- Where it sits: on the outer face of a small piezo bender, one on each side, across the butt seam between the ceramic and a stiff tip layer.
- Datum: the seam, at mid-height; x toward the tip.
- The bender's outline: 0.67 mm high at x = −0.6, 0.6 at the seam, 1.1 from x = 0.4 to the end at x = 1.5. It is 0.289 mm thick. Only a 0.025 mm metal foil runs through the seam.
- A linkage plate slides on from the tip. Its slot is 0.389 mm wide and 1.25 mm high, and its rear face must stop at x = 1.386.
- Load: 0.064 N sideways at x = 1.457, in both directions.
- The ceramic's face is live at up to 280 V, and the linkage must stay dead.
- Ceramic that is covered bends less, so cover little of it.
- 40 a year.

At the seam the load makes 0.064 × 1.457 = 0.093 N·mm. If the butt joint carries nothing, the foil alone would see about 1,500 MPa and fold. Two strips of 0.1 mm phenolic laminate, 0.389 mm apart between centres, take it as a couple of 0.24 N. On 0.6 × 0.1 mm that is 4 MPa. The laminate also insulates.

The strip laps the ceramic by 0.6 mm, which puts about 0.6 MPa of shear in the bond and leaves the rest of the plate free to bend. It follows the bender's outline, so nothing stands out above or below.

Its front edge ends at x = 1.386 and has a second job. With a strip on both faces the blade is 0.489 mm thick, against a slot of 0.389 mm. That leaves a 0.05 mm shoulder on each side, on which the linkage plate stops. The laser cuts this edge square, because it sets the linkage's position.

The model, in OpenSCAD:

```openscad
// Tip bridge. Laps the seam between ceramic and tip layer. Its front edge is the shoulder on which the link laminate seats.
//
// Drawn from the front of the bender's clamp, so the seam lies at x = 9.2 here.

$fn = 96;

SKIN = 0.1;
FILM = 0.023;
ADHESIVE = 0.01;  // sheet adhesive, tacked on the linkage's skins before they are cut
HINGE_SKIN = 0.05 + ADHESIVE;
HINGE_LAMINATE = 2 * HINGE_SKIN + FILM;
ROOT_X = -5.4;
PZT_L = 9.2;
ROOT_H = 1.6;
WAIST_H = 0.6;
TIP_H = 1.1;
TIP_L = 1.5;
TIP_FLARE = 0.4;
BRIDGE_LAP = 0.6;  // how far a bridge lies over the ceramic
PAN_X = 5.5;
CRANK_SPACER = 0.08 + 2 * ADHESIVE;
CRANK = HINGE_LAMINATE + CRANK_SPACER;
LINK_X = PAN_X - CRANK;
LINK_REAR = LINK_X - HINGE_LAMINATE / 2;

// A rectangle from x0 to x1, centred on y.
module span(x0, x1, height, y = 0) {
    translate([(x0 + x1) / 2, y])
        square([abs(x1 - x0), height], center = true);
}

module taper() {
    polygon([
        [0, -ROOT_H / 2],
        [PZT_L, -WAIST_H / 2],
        [PZT_L, WAIST_H / 2],
        [0, ROOT_H / 2]
    ]);
}

module tip() {
    polygon([
        [PZT_L, -WAIST_H / 2],
        [PZT_L + TIP_FLARE, -TIP_H / 2],
        [PZT_L + TIP_L, -TIP_H / 2],
        [PZT_L + TIP_L, TIP_H / 2],
        [PZT_L + TIP_FLARE, TIP_H / 2],
        [PZT_L, WAIST_H / 2]
    ]);
}

linear_extrude(height = SKIN)
    intersection() {
        union() {
            taper();
            tip();
        }
        span(PZT_L - BRIDGE_LAP, LINK_REAR - ROOT_X, ROOT_H);
    }
```
